Design the rear end frame of a 60 mm square servo motor, 30,000 a year; heights run forward from its encoder face. It holds a 19 x 6 mm ball bearing at 0 to 6 mm and a 48 mm brake seated at 6 mm, meets the housing's face at 16 mm, centres in its 55.5 mm bore and seals there to IP65, while 59 N of shaft thrust either way, a standing 30 N of bearing preload toward the encoder (89 N together that way), 18 N radially and 0.75 N m of brake torque pass through it. Round the shaft it takes four M3 housing screws on 61.5 mm from 32°, four M2.5 cap screws on that circle from 58°, a 3 mm dowel there at 238°, three M3 brake screws on 42 mm from 0° and three M2 encoder screws on 41 mm from 30°; the encoder base also needs a 24 mm pilot, 1.5 mm high, and a hole for a 2 mm peg 20 mm out at 180°. Its corners must clear the heads of the motor's four M5 mounting screws, on 70 mm from 45°.

Bearing, brake and housing must share one axis, so their three seats are turned in one chucking on an A380 die casting. The casting brings the 3.5 mm wall, the ribs and the corner reliefs with draft.

The bearing sits against a shoulder left by a 16.5 mm opening. Its seat is 6 mm deep, so the brake traps the ring and thrust has a stop both ways.

Three ribs, 7 mm wide, rise to the brake's seat under its screws, and 2 mm lips on them centre it. Those screws pass through 3.4 mm holes from behind.

A 3.5 mm spigot enters the housing. Its groove has a 54 mm floor and squeezes a 1 mm O-ring to 0.75 mm; about 1.6 mm of wall remains under it. The housing screws lie outside that ring, and the cap's threads are blind, so neither opens a leak. The dowel only clocks the bracket; the spigot centres it.

The part in build123d (millimetres):

```python
"""Rear bracket."""

import math
from build123d import *

CAP_H = 16.5  # encoder cap
BRACKET_L = 16  # rear bracket
HOUSING_L = 45  # joint face to mounting face
FLANGE = 60  # square of the 60 mm servo frame
FLANGE_T = 5.7
MOUNT_PCD = 70
LEAD_IN = 0.3  # chamfer where a piece is pushed in
STOCK = 0.5  # on cast faces that are machined
BODY_DRAFT = 1
RIB_DRAFT = 4
CAST_R = 1  # inside corners of the castings
ROOT_R = 0.6  # roots of ribs and bosses
RELIEF_R = 4.5  # room for the heads of the mounting screws
BODY_R = 2  # long edges of the body
REGISTER_D = 55.5  # takes the bracket's spigot and guides the stator in
SLIP = 0.02  # play of a located seat
TIE_PCD = 61.5
TIE_ANGLE = 32  # the cap's screws lie mirrored about the diagonals
DOWEL_D = 3
DOWEL_L = 8
DOWEL_ANGLE = 238
CLEAR = {2: 2.4, 2.5: 2.9, 3: 3.4}  # clearance holes, ISO 273 medium
PITCH = {2: 0.4, 2.5: 0.45, 3: 0.5}  # ISO 261 coarse
SPIGOT_L = 3.5
BRACKET_BORE = 51  # at the spigot's end
BRACKET_DRAFT = 2.4  # of its core
REAR_WALL = 3.5
REAR_BOSS_D = 24  # pilots the encoder base
REAR_BOSS_H = 1.5
REAR_OPENING_D = 16.5
PAD_W = 7  # three pads carry the brake
PAD_LIP_H = 2
ORING = (54, 1)  # bore and cord
ORING_GROOVE_W = 1.3
ORING_AT = 0.5  # from the joint face
REAR_BEARING = (8, 19, 6)  # 698
MOULD_PLAY = 0.2  # where a moulding is located
BRAKE_D = 48
BRAKE_PCD = 42  # screws and springs
BASE_PEG = (2, 1.6, 20)  # diameter, length, from the axis
PILLAR_PCD = 41
PILLAR_ANGLE = 30
CAP_THREAD = 6  # M2.5
BRACKET_Z = CAP_H
YOKE_Z = BRACKET_Z + REAR_BEARING[2]
PARTING = HOUSING_L - FLANGE_T
BELOW = (Align.CENTER, Align.CENTER, Align.MAX)
ABOVE = (Align.CENTER, Align.CENTER, Align.MIN)


def tan(angle):
    return math.tan(math.radians(angle))


def circle_of(diameter, count, start=0):
    """The places of a bolt circle."""
    return [(diameter / 2 * math.cos(a), diameter / 2 * math.sin(a)) for a in (math.radians(start + k * 360 / count) for k in range(count))]


TIE_SCREWS = circle_of(TIE_PCD, 4, TIE_ANGLE)
CAP_SCREWS = circle_of(TIE_PCD, 4, 90 - TIE_ANGLE)
DOWEL = circle_of(TIE_PCD, 1, DOWEL_ANGLE)[0]
YOKE_SCREWS = circle_of(BRAKE_PCD, 3)
PILLARS = circle_of(PILLAR_PCD, 3, PILLAR_ANGLE)


def section(points):
    """Half the section of a round piece, from (radius, height) points; a third number rounds that corner."""
    with BuildSketch(Plane.XZ) as half:
        Polygon(*[p[:2] for p in points], align=None)
        for r, z, radius in (p for p in points if len(p) == 3):
            fillet(half.vertices().sort_by_distance((r, z, 0))[0], radius)
    return half.sketch


def ring_section(bore, outside, height, edge=0):
    """Half the section of a plain ring, with its edges chamfered by edge."""
    with BuildSketch(Plane.XZ) as half:
        with Locations(((bore + outside) / 4, height / 2)):
            Rectangle((outside - bore) / 2, height)
        if edge:
            chamfer(half.vertices(), edge)
    return half.sketch


def drill_depth(d, thread):
    """A blind hole is drilled two pitches past its thread."""
    return thread + 2 * PITCH[d]


def tapped_hole(d, thread):
    """A blind tapped hole that goes down from z = 0."""
    core = (d - PITCH[d]) / 2
    deep = drill_depth(d, thread)
    with BuildPart() as hole:
        revolve(section([(0, 0), (d / 2, 0), (d / 2, -thread), (core, -thread), (core, -deep), (0, -deep - core * tan(20))]))
    return hole.part


def body_outline(size):
    """The body's section: a square, relieved at the corners for the mounting screws."""
    relief = MOUNT_PCD / 2 * math.sqrt(0.5) - RELIEF_R - (FLANGE - size) / 2
    with BuildSketch() as outline:
        Rectangle(size, 2 * relief)
        Rectangle(2 * relief, size)
        corners = outline.vertices().sort_by_distance((0, 0, 0))
        fillet(corners[:4], RELIEF_R)
        fillet(outline.vertices().filter_by(lambda v: max(abs(v.X), abs(v.Y)) > size / 2 - 0.01), BODY_R)
    return outline.sketch


def boss_section(radius, foot, top):
    """Half the section of a cast boss, with draft and a rounded root."""
    sunk = foot + math.copysign(STOCK, foot - top)
    return section([(0, sunk), (radius + ROOT_R, sunk), (radius + ROOT_R, foot), (radius, foot, ROOT_R), (radius - abs(top - foot) * tan(RIB_DRAFT), top), (0, top)])


def rib(thickness, height, length):
    """A cast rib that stands on z = 0 and runs along +x, with draft and rounded roots."""
    half = [(thickness / 2 + CAST_R, -STOCK), (thickness / 2 + CAST_R, 0), (thickness / 2, 0), (thickness / 2 - height * tan(RIB_DRAFT), height)]
    with BuildPart() as bar:
        with BuildSketch(Plane.YZ):
            Polygon(*half, *[(-y, z) for y, z in half[::-1]], align=None)
            fillet(vertices().filter_by(lambda v: abs(abs(v.X) - thickness / 2) < SLIP), ROOT_R)
        extrude(amount=length)
    return bar.part


SPIGOT_TOP = BRACKET_L + SPIGOT_L
SPIGOT_R = (REGISTER_D - SLIP) / 2
PAD_H = YOKE_Z - BRACKET_Z
REAR_SEAT_R = (REAR_BEARING[1] + SLIP) / 2
SPIGOT = [(SPIGOT_R - LEAD_IN, SPIGOT_TOP), (SPIGOT_R, SPIGOT_TOP - STOCK), (SPIGOT_R, BRACKET_L), (FLANGE * 0.65, BRACKET_L)]
BRAKE_SEAT = [(BRAKE_D / 2 + 2 * SLIP + LEAD_IN, PAD_H + PAD_LIP_H), (BRAKE_D / 2 + 2 * SLIP, PAD_H + PAD_LIP_H - LEAD_IN), (BRAKE_D / 2 + 2 * SLIP, PAD_H), (REAR_SEAT_R + LEAD_IN, PAD_H),
              (REAR_SEAT_R, PAD_H - LEAD_IN), (REAR_SEAT_R, 0), (REAR_OPENING_D / 2, 0), (REAR_OPENING_D / 2, -REAR_BOSS_H)]
REAR_FACE = [(REAR_BOSS_D / 2 - LEAD_IN, -REAR_BOSS_H), (REAR_BOSS_D / 2, LEAD_IN - REAR_BOSS_H), (REAR_BOSS_D / 2, 0), (FLANGE * 0.65, 0)]


def cast_bracket():
    """The rear bracket as it leaves the die."""
    top, pad, seat = SPIGOT_TOP + STOCK, PAD_H + STOCK, REAR_SEAT_R - LEAD_IN
    wall = BRACKET_BORE / 2 - (SPIGOT_TOP - REAR_WALL) * tan(BRACKET_DRAFT)
    with BuildPart() as casting:
        extrude(Pos(Z=BRACKET_L + STOCK) * body_outline(FLANGE - 2 * (PARTING - STOCK) * tan(BODY_DRAFT)), amount=-BRACKET_L - 2 * STOCK, taper=BODY_DRAFT)
        revolve(boss_section(SPIGOT_R + STOCK, BRACKET_L + STOCK, top))
        revolve(boss_section(REAR_BOSS_D / 2 + STOCK, -STOCK, -REAR_BOSS_H))
        revolve(section([(0, top), (BRACKET_BORE / 2, top), (wall, REAR_WALL, CAST_R), (REAR_BOSS_D / 2 + (pad - REAR_WALL) * tan(RIB_DRAFT), REAR_WALL, CAST_R), (REAR_BOSS_D / 2, pad), (seat, pad),
                         (seat - PAD_H * tan(RIB_DRAFT), STOCK, ROOT_R), (REAR_OPENING_D / 2 - LEAD_IN, STOCK), (REAR_OPENING_D / 2 - STOCK, -REAR_BOSS_H), (0, -REAR_BOSS_H)]), mode=Mode.SUBTRACT)
        with PolarLocations(REAR_BOSS_D / 2 - STOCK, len(YOKE_SCREWS)):  # broad ribs carry the brake
            add(Pos(Z=REAR_WALL) * rib(PAD_W, pad - REAR_WALL, (BRACKET_BORE - REAR_BOSS_D) / 2 + STOCK))
        with BuildSketch(Plane.XY.offset(pad)):  # lips that centre the brake
            with PolarLocations(BRACKET_BORE / 2, len(YOKE_SCREWS)):
                Rectangle((BRACKET_BORE - BRAKE_D) / 2 + STOCK, PAD_W - 2, align=(Align.MAX, Align.CENTER))
        extrude(amount=PAD_LIP_H - STOCK, taper=RIB_DRAFT)
    return casting.part


with BuildPart() as bracket:
    add(cast_bracket())
    split(bisect_by=Plane.XY.offset(SPIGOT_TOP), keep=Keep.BOTTOM)
    revolve(section([*SPIGOT, (SPIGOT[-1][0], SPIGOT_TOP)]), mode=Mode.SUBTRACT)
    revolve(section([(0, BRAKE_SEAT[0][1]), *BRAKE_SEAT, (0, -REAR_BOSS_H)]), mode=Mode.SUBTRACT)
    revolve(section([*REAR_FACE, (REAR_FACE[-1][0], -REAR_BOSS_H)]), mode=Mode.SUBTRACT)
    revolve(Pos(Z=BRACKET_L + ORING_AT) * ring_section(ORING[0], FLANGE, ORING_GROOVE_W), mode=Mode.SUBTRACT)
    with Locations(*TIE_SCREWS, *YOKE_SCREWS):
        Cylinder(CLEAR[3] / 2, BRACKET_L, align=ABOVE, mode=Mode.SUBTRACT)
    with Locations(*PILLARS):
        Cylinder(2 / 2, REAR_WALL, align=ABOVE, mode=Mode.SUBTRACT)
    with Locations(*[Location((x, y, 0), (180, 0, 0)) for x, y in CAP_SCREWS]):
        add(tapped_hole(2.5, CAP_THREAD), mode=Mode.SUBTRACT)
    with Locations((-BASE_PEG[2], 0)):
        Cylinder((BASE_PEG[0] + MOULD_PLAY) / 2, BASE_PEG[1] + LEAD_IN, align=ABOVE, mode=Mode.SUBTRACT)
    with Locations((*DOWEL, BRACKET_L)):
        Cylinder((DOWEL_D - SLIP) / 2, DOWEL_L / 2, align=BELOW, mode=Mode.SUBTRACT)

result = bracket.part
```
